- The middle piece of a robot's forearm, between a tube and the wrist's fork.
- Datum: the joint face of the tube, 104 across. It has a recess of 76, 6 deep, and eight M5 screws on 93 that come through from the tube's side.
- The fork's face is 175 ahead and 84 across. It has a recess of 38, 6 deep, and six M5 threads on 52. Nothing may stand out past 84 there.
- Each joint has a 4 mm pin on its screw circle, to set the angle. It stands midway between two screws, and both pins are on the same side of the axis. The fork's pin is pressed into the fork.
- Four motor leads pass along the middle, with a spare turn 64 across and 80 long.
- Load: about 240 N m of bending and 137 N m of twist at peak.
- 100 a year. Each gram loads the shoulder.

The spare turn of leads sets the inside: a bore of 68, open at the rear. Outside, the neck falls from 104 at the tube to 84 at the fork, so its wall thins to 8 there. Even the full 240 N m would make only 7 MPa there. Sand-cast A356 over one core suits that shape, and both ends are turned.

Since nothing may stand out at the fork, its screws sit inside. An end wall 12 thick has six 5.5 holes, and a long key reaches them through the open bore before the tube is fitted. The leads leave by a 28 hole.

At the rear, eight M5 threads are 10 deep. A spigot at each end centres the joint, 0.04 under its recess, and the pin holes are reamed.

The part in CadQuery (millimetres):

```python
"""Forearm neck. Z runs along its axis toward the fork; the joint face of the tube lies on z = 515, and the fork's on z = 690."""

import cadquery as cq

PIN_FIT = 0.02  # a dowel's hole is reamed this much under size where it is pressed in, and over size where a part slips on
FIT = 0.04
TUBE_END = 515
TUBE_BORE = 70
RING_D = 104
RING_PCD = 93
NECK_END, NECK_D, NECK_BORE, NECK_PCD, NECK_WALL, NECK_SPIGOT = 690, 84, 68, 52, 12, 38
PITCH = {3: 0.5, 4: 0.7, 5: 0.8, 6: 1, 8: 1.25, 10: 1.5, 12: 1.75, 16: 2}
CORE = {3: 2.5, 4: 3.3, 5: 4.2, 6: 5, 8: 6.8, 10: 8.5, 12: 10.2, 16: 14}
CLEAR = {3: 3.4, 4: 4.5, 5: 5.5, 6: 6.6, 8: 9, 10: 11, 12: 13.5, 16: 18}


def turned(points):
    """The solid revolved about Z, from (diameter, z) corners."""
    return cq.Workplane("XZ").polyline([(d / 2, z) for d, z in points]).close().revolve(360, (0, 0, 0), (0, 1, 0))


def tap(m, depth):
    """The cutter of a blind thread, pointing down; the core drill goes three pitches deeper."""
    drilled = depth + 3 * PITCH[m]
    return turned([(0, 0.5), (m, 0.5), (m, -depth), (CORE[m], -depth), (CORE[m], -drilled), (0, -drilled - 0.3 * CORE[m])])


def reamed(d, depth):
    """The cutter of a blind reamed hole, pointing down, with the drill's point."""
    return turned([(0, 0.5), (d, 0.5), (d, -depth), (0, -depth - 0.3 * d)])


def neck_section():
    spigot = TUBE_BORE + 6 - FIT
    return [(NECK_BORE, TUBE_END - 5), (spigot - 1, TUBE_END - 5), (spigot, TUBE_END - 4.5), (spigot, TUBE_END), (RING_D - 2, TUBE_END), (RING_D, TUBE_END + 1), (RING_D, TUBE_END + 42), (RING_D - 5, TUBE_END + 56),
            (NECK_D + 6, TUBE_END + 74), (NECK_D + 1, TUBE_END + 96), (NECK_D, TUBE_END + 120), (NECK_D, NECK_END), (NECK_SPIGOT - FIT, NECK_END), (NECK_SPIGOT - FIT, NECK_END + 3.5), (NECK_SPIGOT - 1, NECK_END + 4),
            (28, NECK_END + 4), (28, NECK_END - NECK_WALL), (NECK_BORE, NECK_END - NECK_WALL)]


# the joint faces, each with its normal out of the neck
tube_face = cq.Workplane(cq.Plane(origin=(0, 0, TUBE_END), xDir=(1, 0, 0), normal=(0, 0, -1)))
fork_face = cq.Workplane("XY", origin=(0, 0, NECK_END))

threads = tube_face.polarArray(RING_PCD / 2, 22.5, 360, 8).eachpoint(tap(5, 10).val(), True)
# D4 dowels clock the neck and the fork
neck_pin = tube_face.pushPoints([(RING_PCD / 2, 0)]).eachpoint(reamed(4 - PIN_FIT, 10).val(), True)

neck = (
    turned(neck_section())
    .cut(threads)
    .cut(neck_pin)
    .copyWorkplane(fork_face)
    .polarArray(NECK_PCD / 2, 30, 360, 6)
    .hole(CLEAR[5], NECK_WALL + 1)
    .copyWorkplane(fork_face)
    .pushPoints([(NECK_PCD / 2, 0)])
    .hole(4 + PIN_FIT, NECK_WALL + 1)
)

result = neck
```
